Please design the seal between the robot's connector plate and its cast base. It keeps welding dust and splashes out of the wiring.

From the centre of the opening: the casting's mouth is 200 × 88 mm with 10 mm corners. The plate is 228 × 116 mm and held by six M5 screws, at 0 and ±106 mm across and ±52 mm up and down. A steel ring 10 mm across and 1 mm thick sits round each screw, so the closed gap is exactly 1 mm. The machined face is about 240 mm wide and 123 mm high.

The plate comes off for service and the seal should survive that. Air is 0 to 45 °C. We build 1,500 robots a year with one each.

The gap is fixed at 1 mm by the rings, so the seal must be soft enough to close without bending the plate. Closed-cell foam of 1.5 mm is squeezed by a third. It springs back when the plate comes off and does not soak up water.

The window repeats the mouth, 200 × 88 mm. The outline is 230 × 121 mm, which leaves strips 15 and 16.5 mm wide. Holes of 10 mm fit round the steel rings and hold them in place during assembly. The narrowest foam is at the two middle screws, 3 mm toward the mouth and 3.5 mm toward the outside, of which the plate presses only 1 mm.

A steel-rule die cuts outline, window and holes in one stroke and is cheap enough for 1,500 a year. A moulded rubber seal would need a mould for a flat shape that sheet gives directly.

CAD program (FreeCAD, mm):

```python
"""Panel gasket."""

import FreeCAD as App
import Part
from FreeCAD import Vector


def grid(firsts, seconds):
    return [(a, b) for a in firsts for b in seconds]


def either(middle, half):
    return middle - half, middle + half


GASKET_SHEET = 1.5
PANEL = (228, 116, 4)
PANEL_MOUTH = (200, 88, 10)


def rounded_plate(width, height, radius):
    """A sheet with round corners, centred on the origin."""
    plate = Part.makeBox(width, height, GASKET_SHEET, Vector(-width / 2, -height / 2, 0))
    corners = [e for e in plate.Edges if e.BoundBox.ZLength > GASKET_SHEET / 2]
    return plate.makeFillet(radius, corners)


def pierce(sheet, d, spots):
    """Round holes through the sheet."""
    return sheet.cut([Part.makeCylinder(d / 2, GASKET_SHEET, Vector(x, y, 0)) for x, y in spots])


PANEL_SCREWS = grid((-106, 0, 106), either(0, 52))

gasket = rounded_plate(PANEL[0] + 2, PANEL[1] + 5, 5)
gasket = gasket.cut(rounded_plate(*PANEL_MOUTH))
gasket = pierce(gasket, 10, PANEL_SCREWS)

result = gasket
Part.show(result)
```
